This is the driven rotor of a small oil-injected screw compressor. Datum: its axis; x from the housing's mounting face.

Its partner lies 55 mm away: four lobes, pitch radius 22 mm, tip radius 35 mm, left-handed, 300° of twist, 3,650 rpm, at most 14.4 N m. The partner's leading flank rolls on a rack with a 22 mm arc and a 30° straight; its tips are rounded to 2 mm. We want a speed ratio of 4:6.

The housing's bore is 69.04 mm, with end walls at x 32 and 130; their shaft holes are 28 and 27.2 mm. Bearings with a 20 mm bore sit at x 0 to 14 and x 152 to 180, the latter behind a 1 mm shim. An M20 x 1 nut follows, to x 189.

Hot oil, up to 110 °C, covers everything. 800 a year.

A ratio of 4:6 means six lobes on a pitch radius of 33 mm, turning at 2,433 rpm. The twist is right-handed, 200° over the body's 97.8 mm.

The partner's drive puts at most 14.4 N m/22 mm = 655 N on the pitch circle, spread over the rotor's length and in oil. Plain C45 does, without hardening. The blank is turned, the flutes are milled on five axes and the journals are ground.

The body's radius is 34.46 mm, 0.06 less than the bore's. All flank play, 0.04 mm, is taken off this rotor, so its partner keeps the true profile. The end faces leave 0.14 mm at the inlet and 0.06 mm at the discharge.

The journals are 20.011 mm, for a tight fit in the bearings. Between bearings and body the shaft is 27 mm thick: a shoulder for the inlet ring and the shim, and a close fit in the discharge wall.

The model, in FreeCAD:

```python
"""Female rotor. Its axis, x in the brief, is z here; z = 0 lies in the housing's mounting face."""

import FreeCAD as App
import Part
from FreeCAD import Vector
from math import atan2, cos, degrees, hypot, pi, radians, sin, tan

X, Z = Vector(1, 0, 0), Vector(0, 0, 1)

M20_STUD = 9.5
ROTOR_GAP, MALE_LOBES, FEMALE_LOBES, ROTOR_X, ROTOR_L, WRAP = 55, 4, 6, 32, 98, 300
MALE_PITCH_R = ROTOR_GAP * MALE_LOBES / (MALE_LOBES + FEMALE_LOBES)
FEMALE_PITCH_R = ROTOR_GAP - MALE_PITCH_R
LOBE_H, ROOT_H, LEAD_R, LEAD_ANGLE, MALE_TIP_R, FEMALE_TIP_R = 13, 1.5, 22, 30, 2, 1.7
FLANK_PLAY = 0.04
END_PLAY = (0.14, 0.06)
NU204_BORE, NU204_WIDTH, NU204_SHOULDER = 20, 14, 27  # shoulder: of the rotor
K5 = 0.011
SHIM = 1
HOUSING_L = ROTOR_X + ROTOR_L
CASING_L = 50
CASING_WALL = 22
SHOULDER_X = HOUSING_L + CASING_WALL - SHIM
NUT_X = HOUSING_L + CASING_L - 0.5


def turned(profile):
    """A closed profile of (radius, z), turned about z."""
    points = [Vector(r, 0, z) for r, z in profile]
    return Part.Face(Part.makePolygon(points + points[:1])).revolve(Vector(0, 0, 0), Z, 360)


def rotated(point, angle):
    """The point, rotated about z by an angle in degrees."""
    return App.Rotation(Z, angle).multVec(point)


def evenly_spaced(points, count):
    """So many points at even distances along the polyline through the given ones."""
    run = [0]
    for a, b in zip(points, points[1:]):
        run.append(run[-1] + (b - a).Length)
    spaced, i = [], 0
    for k in range(count):
        distance = run[-1] * k / (count - 1)
        while i < len(points) - 2 and run[i + 1] < distance:
            i += 1
        part = (distance - run[i]) / (run[i + 1] - run[i])
        spaced.append(points[i] + (points[i + 1] - points[i]) * part)
    return spaced


def male_tip(rolled):
    """The centre of the male's tip radius, seen from the pitch point, when the pitch circles have rolled so far."""
    return rotated(X * (MALE_PITCH_R + LOBE_H - MALE_TIP_R), -degrees(rolled / MALE_PITCH_R)) - X * MALE_PITCH_R


def female_tip(rolled):
    return X * FEMALE_PITCH_R - rotated(X * (FEMALE_PITCH_R + ROOT_H - FEMALE_TIP_R), degrees(rolled / FEMALE_PITCH_R))


def tips_meet():
    """How far the male's and the female's tip have rolled where they touch each other, next to the housing's cusp."""
    low, high = 0, MALE_PITCH_R
    while high - low > 1e-9:
        rolled = (low + high) / 2
        tip = male_tip(rolled)
        arm = X * FEMALE_PITCH_R - tip - tip * ((MALE_TIP_R + FEMALE_TIP_R) / tip.Length)
        low, high = (rolled, high) if arm.Length < FEMALE_PITCH_R + ROOT_H - FEMALE_TIP_R else (low, rolled)
    return rolled, FEMALE_PITCH_R * atan2(arm.y, arm.x)


def rotor_section(pitch_r, lobes, side):
    """An asymmetric profile. The leading flanks roll on one rack: a wide arc and a straight. On the trailing side each rotor's tip traces the other's flank,
    which carries the sealing line out to the cusp and leaves a blow hole of 2.2 mm2. side: 1 for the male, -1 for the female, which has all the play."""
    play, step, (male_meets, female_meets) = FLANK_PLAY * (side < 0), 2 * pi * pitch_r / lobes, tips_meet()
    sunk_by, lean, trail = LEAD_R - LOBE_H, radians(LEAD_ANGLE), male_meets - female_meets
    lead = (LEAD_R + ROOT_H - sunk_by * sin(lean)) / cos(lean)

    def traced(rolled, tip, radius):
        return rolled, tip.Length + radius, atan2(tip.x, tip.y)

    def rack_arc(angle):
        return sunk_by / tan(angle), LEAD_R - sunk_by / sin(angle), angle

    def rack_straight(run):
        return lead - run / cos(lean), run - ROOT_H, lean

    def contact(rolled, reach, angle):
        """The point that lies reach from the pitch point, at that angle to the rack, when the rack has rolled so far."""
        along, out = (reach + play) * cos(angle), pitch_r + side * (reach + play) * sin(angle)
        turn = rolled / pitch_r + atan2(along, out)
        return Vector(side * cos(turn), sin(turn), 0) * hypot(along, out)

    stretches = [  # of one lobe, each from 0 to 1
        lambda u: traced(trail + female_meets * u**3, female_tip(female_meets * u**3), -FEMALE_TIP_R),
        lambda u: traced(male_meets * (1 - u), male_tip(male_meets * (1 - u)), MALE_TIP_R),
        lambda u: rack_arc(pi / 2 - (pi / 2 - lean) * u),
        lambda u: rack_straight((rack_arc(lean)[1] + ROOT_H) * (1 - u)),
        lambda u: (lead, -ROOT_H, lean + (pi / 2 - lean) * u),
        lambda u: (lead + (step + trail - lead) * u, -ROOT_H, pi / 2),
    ]
    lobe = []
    for stretch in stretches:
        fine = [contact(*stretch(k / 200)) for k in (0, *range(10, 201))]
        lobe.append(evenly_spaced(fine, 25))
    edges = []
    for k in range(lobes):
        for points in lobe:
            curve = Part.BSplineCurve()
            curve.interpolate([rotated(point, side * 360 * k / lobes) for point in points])
            edges.append(curve.toShape())
    return Part.Wire(edges)


def rotor_body(pitch_r, lobes, side):
    """The lobes, left-handed on the male."""
    start, end = ROTOR_X + END_PLAY[0], HOUSING_L - END_PLAY[1]
    length, twist = end - start, -side * WRAP * MALE_LOBES / lobes
    helix = Part.makeHelix(360 / abs(twist) * length, length, 1, -1, twist < 0)
    sweep = Part.BRepOffsetAPI.MakePipeShell(Part.Wire(Part.makeLine(Vector(0, 0, 0), Z * length)))
    sweep.setAuxiliarySpine(helix, True, 0)
    sweep.add(rotor_section(pitch_r, lobes, side))
    sweep.build()
    sweep.makeSolid()
    return sweep.shape().translated(Z * start)


# the inlet journal and its shoulder; and the discharge journal for NU204, QJ204 and the KMK4 nut
shoulder, nut, seat = SHOULDER_X, NUT_X, (NU204_BORE + K5) / 2
shaft = turned([
    (0, -1.5), (seat - 0.5, -1.5), (seat, 0), (seat, NU204_WIDTH), (NU204_SHOULDER / 2, NU204_WIDTH),
    (NU204_SHOULDER / 2, shoulder), (seat, shoulder), (seat, nut - 2), (9.2, nut - 2), (9.2, nut),
    (10, nut), (10, nut + M20_STUD - 1), (9, nut + M20_STUD), (0, nut + M20_STUD),
])

result = rotor_body(FEMALE_PITCH_R, FEMALE_LOBES, -1).fuse(shaft)
Part.show(result)
```
